Here is the piece that touches and grips the floor: the outside of a mecanum wheel's roller. It sits on a polypropylene sleeve 23.4 mm long, 5.0 mm thick in the middle and tapering to 4.6 at both ends, and must never slip on it.

Measure from the roller's middle, along its axis. Nine rollers stand 40° apart round a wheel, each centred 24.2 mm from the axle with its axis 45° to it. Together they should roll like one wheel of 30 mm radius, without a bump as one hands over to the next. The hub's faces stand 11.9 mm to either side of the middle. The hub's pocket has a radius of 5.1 mm there, and 6.7 mm at 3 mm from the middle.

Load is up to 6 N on one roller, on classroom floors. We need 720,000 a year.

Grip on smooth floors asks for a soft material, and "never slip" asks for a bond, so I mould TPE straight over the sleeve. At 720,000 a year that also saves fitting a tube by hand.

The outline is one arc: 11.6 mm thick in the middle, since 24.2 + 5.8 makes the 30 mm radius, and 9.2 mm at the ends. A straight cylinder would stand proud at its ends, because they lie farther from the axle. With this arc the tread reaches about 29.97 mm at 20° from its middle, where the next roller takes over, so the handover is a few hundredths.

The tread is 23 mm long, 0.2 mm short of the sleeve at each end. The hard sleeve then takes the side thrust against the hub, and the rubber does not drag. The end corners are rounded by 0.5 mm. In the middle there are 3.3 mm of TPE over the sleeve.

The model, in FreeCAD:

```python
"""Roller tread."""

import math

import FreeCAD as App
import Part
from FreeCAD import Vector

ROLLER_D = 11.6
ROLLER_END_D = 9.2
ROLLER_L = 23
CORE_L = 23.4
CORE_D = 5
CORE_END_D = 4.6


def roller_core():
    """Two cones, widest where they meet at z = 0."""
    lower = Part.makeCone(CORE_END_D / 2, CORE_D / 2, CORE_L / 2, Vector(0, 0, -CORE_L / 2))
    upper = Part.makeCone(CORE_D / 2, CORE_END_D / 2, CORE_L / 2)
    return lower.fuse(upper)


end = ROLLER_L / 2
fillet = 0.5

# The barrel's arc is centred on z = 0, beyond the axis
bulge = (ROLLER_D - ROLLER_END_D) / 2
arc_r = (end**2 + bulge**2 / 4) / bulge if False else (end**2 + (bulge / 2)**2) / bulge
bulge = ROLLER_D / 2 - ROLLER_END_D / 2
arc_r = (end**2 + bulge**2) / (2 * bulge)
arc_x = ROLLER_D / 2 - arc_r

# Corner fillets, tangent to the arc and to the end faces
fillet_z = end - fillet
fillet_x = arc_x + math.sqrt((arc_r - fillet)**2 - fillet_z**2)
angle = math.asin(fillet_z / (arc_r - fillet))
mid_angle = (angle + math.pi / 2) / 2

tangent_x = arc_x + arc_r * math.cos(angle)
tangent_z = arc_r * math.sin(angle)
mid_x = fillet_x + fillet * math.cos(mid_angle)
mid_z = fillet_z + fillet * math.sin(mid_angle)

barrel = Part.Wire([
    Part.LineSegment(Vector(0, 0, -end), Vector(0, 0, end)).toShape(),
    Part.LineSegment(Vector(0, 0, end), Vector(fillet_x, 0, end)).toShape(),
    Part.Arc(Vector(fillet_x, 0, end), Vector(mid_x, 0, mid_z), Vector(tangent_x, 0, tangent_z)).toShape(),
    Part.Arc(Vector(tangent_x, 0, tangent_z), Vector(ROLLER_D / 2, 0, 0), Vector(tangent_x, 0, -tangent_z)).toShape(),
    Part.Arc(Vector(tangent_x, 0, -tangent_z), Vector(mid_x, 0, -mid_z), Vector(fillet_x, 0, -end)).toShape(),
    Part.LineSegment(Vector(fillet_x, 0, -end), Vector(0, 0, -end)).toShape(),
])
tread = Part.Face(barrel).revolve(Vector(0, 0, 0), Vector(0, 0, 1), 360)
tread = tread.cut(roller_core())

result = tread
Part.show(result)
```
